In a small grease pump, this part turns a motor's rotation into the stroke of a piston. It carries a loose steel ring that pushes the piston.

- Shaft: 12 mm, with a 4 x 4 x 14 parallel key that stands 1.5 mm out of it. The datum is the shaft's shoulder, on which the part stands.
- A spacer washer, 12 x 17, clamps it from above, 19 mm over the shoulder.
- Ring: bore 30, outside 40, height 12, centred 9 mm above the shoulder. It must turn freely and stay at that height.
- Piston: stroke 9 mm. Its flat head, 17 mm across and also centred at 9 mm, touches only the ring.
- Load: 1 kN from the piston at 21 rpm, always in grease.
- Nothing may reach below the shoulder, where screw heads pass 1 mm away.
- Production: 2,000 a year.

A 9 mm stroke needs a throw of 4.5 mm, so the 12 mm bore lies 4.5 mm off the journal's centre. The journal is 29.95 mm, 0.05 smaller than the ring. Beside the grinding relief about 10.4 mm of the ring's height bears, so 1 kN gives 3.2 MPa. That is light for greased steel at 21 rpm, but the surface must last: I turn the part from 16MnCr5, case-harden it and grind the journal.

A flange 3 mm thick carries the ring at its height, and a circlip above leaves it up to 0.2 mm of play: the groove starts 0.1 mm over the ring, and the 1.5 mm clip can rise another 0.1 mm in it. The flange is 36 mm wide, 2 mm inside the ring all round, because the piston's head reaches down past it.

The thinnest wall lies between the bore and the circlip groove: 14.3 - 4.5 - 6 = 3.8 mm. The 4 mm keyway is broached on the opposite side, where the metal is thickest.

The model, in CadQuery:

```python
"""Eccentric."""

import cadquery as cq

SHAFT_D = 12
THROW = 4.5
CAM_H = 19
JOURNAL_D = 30
RING_H = 12
CAM_FLANGE = (36, 3)

CLIP_GROOVE = (CAM_FLANGE[1] + RING_H + 0.1, 1.6, 28.6)  # DIN 471, 30 x 1.5: start, width, root
CAM_RELIEF, JOURNAL_PLAY = (CAM_FLANGE[1], 1.6, JOURNAL_D - 0.8), 0.05
KEY_W, KEYWAY_TO = 4, SHAFT_D / 2 + 1.8  # DIN 6885


def groove(start, width, root, outside=50):
    return (
        cq.Workplane("XY", origin=(0, 0, start))
        .circle(outside / 2)
        .circle(root / 2)
        .extrude(width)
    )


keyway = cq.Workplane("XY", origin=(-THROW, 0, 0)).box(
    KEYWAY_TO, KEY_W, CAM_H, centered=(False, True, False)
)

eccentric = (
    cq.Workplane("XY")
    .circle(CAM_FLANGE[0] / 2)
    .extrude(CAM_FLANGE[1])
    .faces(">Z")
    .workplane()
    .circle((JOURNAL_D - JOURNAL_PLAY) / 2)
    .extrude(CAM_H - CAM_FLANGE[1])
    .cut(groove(*CAM_RELIEF))
    .cut(groove(*CLIP_GROOVE))
    .faces(">Z")
    .workplane(origin=(-THROW, 0, CAM_H))
    .hole(SHAFT_D)
    .cut(keyway)
)

result = eccentric
```
